- Ties a robot's plastic base cover to its steel chassis plate, at four places. 800 a year.
- Datum: a 9 mm hole in the chassis plate, at its top face. An M6 bolt comes up through it; once the cover is on, only the underside can be reached.
- The cover's inner wall stands 20.3 mm outboard at plate level and leans inward by 3° as it rises. It is straight for 43 mm, then curves away.
- Covers vary by about a millimetre, and each must sit where it was aligned, without strain.
- Two people lift the 50 kg robot by the cover: about 125 N up at each bracket.
- The cover must come off again for major repairs.
- Indoors, with occasional damp from floor washing.

Drilled holes would force each cover to fit the chassis. Bonding to an upright leg lets it stay where it was aligned. So the bracket is an angle in 3 mm steel, laser-cut, bent once and zinc plated against damp.

The leg leans by the wall's own 3° and stops 1 mm short of it, which leaves an even bed for gap-filling adhesive. It is 38 mm high, to end below the curve, and 100 mm wide. The bond covers about 32 x 100 mm, so 125 N shears it by only 0.04 MPa.

Lifting also bends the foot: 125 N × 19.3 mm over 137 mm³, at the section through the hole, is 18 MPa.

The 8.7 mm hole takes a pressed-in M6 nut, so the bolt needs no spanner above. With the bolts out, the cover lifts off and takes its bonded brackets along.

CAD program (CadQuery, mm):

```python
"""Cover bracket."""

import math
import cadquery as cq

CLEARANCE = 25  # floor to the rim of the base
BASE_W = 556
BASE_WALL = 3.5
BASE_DRAFT = 3
PLATE_Z = 100
PLATE_T = 5
PLATE_TOP = PLATE_Z + PLATE_T
COVER_SCREWS, COVER_BRACKET_T, COVER_BRACKET_W, COVER_BRACKET_H, COVER_BOND = (500, 340), 3, 100, 38, 1

BRACKET_OUT = BASE_W / 2 - (PLATE_TOP - CLEARANCE) * math.tan(math.radians(BASE_DRAFT)) - BASE_WALL - COVER_BOND - COVER_SCREWS[0] / 2

draft = math.radians(BASE_DRAFT)
top_x = BRACKET_OUT - COVER_BRACKET_H * math.tan(draft)
inner_x = BRACKET_OUT - COVER_BRACKET_T * (math.tan(draft) + 1 / math.cos(draft))

result = (
    cq.Workplane("XZ")
    .polyline([
        (-12, 0),
        (BRACKET_OUT, 0),
        (top_x, COVER_BRACKET_H),
        (top_x - COVER_BRACKET_T * math.cos(draft), COVER_BRACKET_H - COVER_BRACKET_T * math.sin(draft)),
        (inner_x, COVER_BRACKET_T),
        (-12, COVER_BRACKET_T),
    ])
    .close()
    .extrude(COVER_BRACKET_W / 2, both=True)
    # the bend, outside and inside
    .edges("|Y").edges(cq.selectors.NearestToPointSelector((BRACKET_OUT, 0, 0)))
    .fillet(2 * COVER_BRACKET_T)
    .edges("|Y").edges(cq.selectors.NearestToPointSelector((inner_x, 0, COVER_BRACKET_T)))
    .fillet(COVER_BRACKET_T)
    # screw hole
    .faces("<Z").workplane(origin=(0, 0, 0))
    .hole(8.7)
)
```
